- Closes the main opening in a robot's roof against rain, and stays shut while a payload stands over it.
- Datum: centre of the opening; x forward, y sideways, mm.
- Opening: 560 x 290, with a round bay, 31 in diameter, about each post. The roof curves along x with a radius of 22.5 m.
- Eight payload posts, 18 in diameter, rise through it at x −228, −78, 72 and 222, y ±136. They carry the payload; the hatch carries none.
- A foam ring, 28 outside, hugs each post under the hatch and keeps the rain out there.
- Foam round the edge and six magnets of 20 N, 2 mm high, lie between hatch and roof, the magnets in pairs at x −260, 0 and 260. The foam pushes up with about 45 N.
- A finger cup, 46 x 78 inside, closes the grip from below; its centre is at x −250, y 0.
- Opened by hand, without tools. 100 a year.

The hatch laps the opening by 20 mm all round, so it is 600 x 330 mm with 25 mm corners. That leaves a rim for the foam and magnets, 13.5 mm wide at the posts' bays. It is laser-cut from 1.5 mm S235 and left flat; the model shows it as it lies when shut. Over 600 mm the arc rises 2 mm, as much as the gap itself, but so thin a sheet bends to it at 7 MPa. At the end magnets the arc has dropped 1.5 mm, which takes 3 x 210,000 x 97 x 1.5 / 260³ = 5 N at each end. The foam takes under 20 N of the 40 N that the two magnets there hold, so they can spare it.

The posts locate the lid, so it needs no hinges. They pass through eight 19.5 mm holes with 0.75 mm of play all round, which the foam rings cover from below. The magnets hold the lid with 120 N against the foam's 45 N.

The grip is a 22 x 64 mm slot with rounded corners. It lies at the front end of the cup, so about 24 mm of cup runs on under the sheet behind it, and fingers can hook there and pull up.

The model, in CadQuery:

```python
"""Long hatch. The origin is the robot's, on the ground; the centre of the opening lies at x = -42, z = 670."""

import math
import cadquery as cq

SKIN = 1.52
DECK = 31.75
BEAM_X = (-369, 280)
RAIL_Y = 136
PAYLOAD_X = (-270, -120, 30, 180)
POST_D = 18
POST_H = 9
ROOF_Z = 673.5
CROWN_X = -525
ROOF_R = 22500
HATCHES = {"Long": (-42, 600)}  # middle, length
HATCH_W, HATCH_R, HATCH_LAP, HATCH_GAP = 330, 25, 20, 2
CUP, CUP_WALL, FINGER_SLOT = (52, 84, 22), 3, (22, 64)  # a closed grip near each hatch's rear edge


def roof_z(x):
    """Height of the roof's inside."""
    return ROOF_Z - ROOF_R + math.sqrt(ROOF_R**2 - (x - CROWN_X) ** 2)


def roof_plane(x, lift=0):
    """The plane that touches the roof's inside at x, raised by lift."""
    dx, dz = x - CROWN_X, roof_z(x) - ROOF_Z + ROOF_R
    origin = (x + lift * dx / ROOF_R, 0, roof_z(x) + lift * dz / ROOF_R)
    return cq.Plane(origin=origin, xDir=(dz, 0, -dx), normal=(dx, 0, dz))


DECK_SLOPE = (roof_z(BEAM_X[1]) - roof_z(BEAM_X[0])) / (BEAM_X[1] - BEAM_X[0])
DECK_PLANE = cq.Plane(origin=(BEAM_X[0], 0, roof_z(BEAM_X[0])), xDir=(1, 0, DECK_SLOPE), normal=(-DECK_SLOPE, 0, 1))
DECK_PLANE.origin = DECK_PLANE.toWorldCoords((0, 0, -DECK - 0.2))  # underside of the rails that carry the posts
DECK_SPAN = math.hypot(1, DECK_SLOPE) * (BEAM_X[1] - BEAM_X[0])


def post_seats():
    """Where the payload posts stand on the deck's rails, the right rail's first."""
    return [(DECK_SPAN / 2 + x - sum(BEAM_X) / 2, y) for y in (-RAIL_Y, RAIL_Y) for x in PAYLOAD_X]


def rolled(lift, t, x0, x1, width):
    """A sheet that follows the roof's arc from x0 to x1, lift above its inside."""

    def point(x, height):
        origin = roof_plane(x, height).origin
        return origin.x, origin.z

    xm = (x0 + x1) / 2
    return (
        cq.Workplane("XZ")
        .moveTo(*point(x0, lift))
        .threePointArc(point(xm, lift), point(x1, lift))
        .lineTo(*point(x1, lift + t))
        .threePointArc(point(xm, lift + t), point(x0, lift + t))
        .close()
        .extrude(width / 2, both=True)
    )


def rounded(length, width, radius):
    return cq.Sketch().rect(length, width).vertices().fillet(radius)


def cup_seat(name):
    """On the hatch's underside, just inside the rear edge of its opening."""
    middle, length = HATCHES[name]
    return roof_plane(middle - length / 2 + HATCH_LAP + 4 + CUP[0] / 2, SKIN + HATCH_GAP)


name = "Long"
middle, length = HATCHES[name]

outline = cq.Workplane(roof_plane(middle, -10)).placeSketch(rounded(length, HATCH_W, HATCH_R)).extrude(20)
finger_slot = (
    cq.Workplane(cup_seat(name))
    .center((CUP[0] - FINGER_SLOT[0]) / 2 - CUP_WALL, 0)
    .placeSketch(rounded(*FINGER_SLOT, 8))
    .extrude(5, both=True)
)
# the posts locate the hatch
posts = (
    cq.Workplane(DECK_PLANE)
    .workplane(offset=DECK)
    .pushPoints(post_seats())
    .circle(POST_D / 2 + 0.75)
    .extrude(2 * POST_H, both=True)
)

result = (
    rolled(SKIN + HATCH_GAP, SKIN, middle - length, middle + length, HATCH_W + 10)
    .intersect(outline)
    .cut(finger_slot)
    .cut(posts)
)
```
